Job: pass the torque of a toy's gearbox to the steel axle that carries its track wheel. Positions are along the axle from the inner face of the gearbox lid, inward negative.
- Driven by 14 teeth of module 0.5, 20 degrees, profile shift +0.3, 14 mm from the axle, lying from -5 to -0.8. The reduction is 3:1.
- The axle is 3.5 mm with knurl crests 0.1 mm high, from -3.9 to -0.4. It is 3 mm further in, and widens to 4 mm at -0.2. This gear goes on from the inner end.
- A loose gear on the same axle ends at -4.5. The lid doesn't turn.
- Torque up to 0.24 N m at stall, both ways; 107 rpm.
- 100,000 are needed a year.

A 3:1 reduction from 14 teeth needs 42, and 14 mm is their standard centre distance. The driver's shift of +0.3 is balanced by -0.3 here.

The gear is moulded in acetal and pressed on the knurl, so there is no key or screw. The bore is 3.45 mm. At stall the knurl passes 0.24 / 0.00175 = 137 N over about 38 mm² of bore, or 3.6 MPa. A lead-in at the outer end lets the gear go up to the axle's shoulder.

The toothed face is 3.6 mm wide, of which 3.5 mm meets the driver and carries 23 N. A short hub, 7 mm across, brings the length to 4.1 mm. That leaves 0.2 mm to the lid and 0.2 mm to the loose gear.

Both sides of the web are sunk 0.6 mm, to even out the section. Three gates in that recess fill it evenly, and their stubs rub on nothing.

CAD program (build123d, mm):

```python
"""Output gear. Its z runs outward along the axle from the gear's inner face, which lies at -4.3 from the lid (OUTPUT_Z)."""

import math
from functools import cache
from build123d import *

DRAFT = 0.75
KNURL_D = 3.5
PRESS = 0.05  # KNURL_D is the axle without its knurl's crests, which stand 0.1 higher all round and bite in
MODULE, SHIFT, BACKLASH = 0.5, 0.3, 0.1
LARGE_TEETH = 42
OUTPUT_FACE = 3.6
WEB_SINK, GATE_D, GATE_STUB = 0.6, 1.2, 0.45  # a gear's web is sunk on both sides, and the stubs of its three gates stay under the face
OUTPUT_WEB = (3.8, 7.8)
OUTPUT_Z = -4.3
CUT = Mode.SUBTRACT


def slope(angle):
    return math.tan(math.radians(angle))


def post(d, root, tip, draft=DRAFT, mode=Mode.ADD):
    """A round boss or core pin along z: d across at its tip, wider toward its root."""
    wide = d / 2 + abs(tip - root) * slope(draft)
    with Locations((0, 0, (root + tip) / 2)):
        if draft:
            Cone(*((wide, d / 2) if root < tip else (d / 2, wide)), abs(tip - root), mode=mode)
        else:
            Cylinder(d / 2, abs(tip - root), mode=mode)


def seat(d, mouth, floor):
    """A straight hole along z with a lead-in at its mouth."""
    post(d, mouth, floor, 0, CUT)
    post(d, mouth, mouth + math.copysign(0.3, floor - mouth), 45, CUT)


def turned(points, axis=Axis.Z, mode=Mode.ADD):
    """A body of revolution from (radius, place along the axis)."""
    plane = Plane.XZ if axis == Axis.Z else Plane.XY if axis == Axis.Y else Plane(origin=(0, 0, 0), x_dir=(0, 1, 0), z_dir=(0, 0, -1))
    with BuildSketch(plane) as profile:
        with BuildLine():
            Polyline(*points, close=True)
        make_face()
    revolve(profile.sketch, axis, mode=mode)


@cache
def teeth(count, shift):
    """Involute teeth of 20 degrees, one of them on +x."""
    pitch, pressure = MODULE * count / 2, math.radians(20)
    base, root, tip = pitch * math.cos(pressure), pitch - MODULE * (1.25 - shift), pitch + MODULE * (1 + shift)
    involute = lambda a: math.tan(a) - a
    thick = MODULE * (math.pi / 2 + 2 * shift * math.tan(pressure)) - BACKLASH / 2
    half = lambda r: thick / (2 * pitch) + involute(pressure) - involute(math.acos(min(base / r, 1)))
    flank = [root, (root + tip) / 2, tip] if root > base else [root, pitch, tip]
    with BuildSketch() as gear:
        with BuildLine():
            for k in range(count):
                at = lambda r, side, k=k: (r * math.cos(a := 2 * math.pi * k / count + side * half(r)), r * math.sin(a))
                ThreePointArc(*(at(r, -1) for r in flank))
                Line(at(tip, -1), at(tip, 1))
                ThreePointArc(*(at(r, 1) for r in flank[::-1]))
                Line(at(root, 1), at(root, -1, k + 1))
        make_face()
    return gear.sketch


def gates(web):
    return PolarLocations(sum(web) / 2, 3)


def sink_web(web, face):
    """Cores a gear's web from both sides, and leaves the stubs of its gates."""
    inner, outer = web
    for z, floor in ((0, WEB_SINK), (face, face - WEB_SINK)):
        turned([(inner, z), (inner + 0.1, floor), (outer - 0.1, floor), (outer, z)], mode=CUT)
    with gates(web):
        post(GATE_D, WEB_SINK, WEB_SINK - GATE_STUB, 5)


with BuildPart() as gear:
    extrude(teeth(LARGE_TEETH, -SHIFT), OUTPUT_FACE, dir=(0, 0, 1))
    sink_web(OUTPUT_WEB, OUTPUT_FACE)
    post(7, OUTPUT_FACE, -OUTPUT_Z - 0.2, 0)
    seat(KNURL_D - PRESS, -OUTPUT_Z - 0.2, 0)

result = gear.part
```
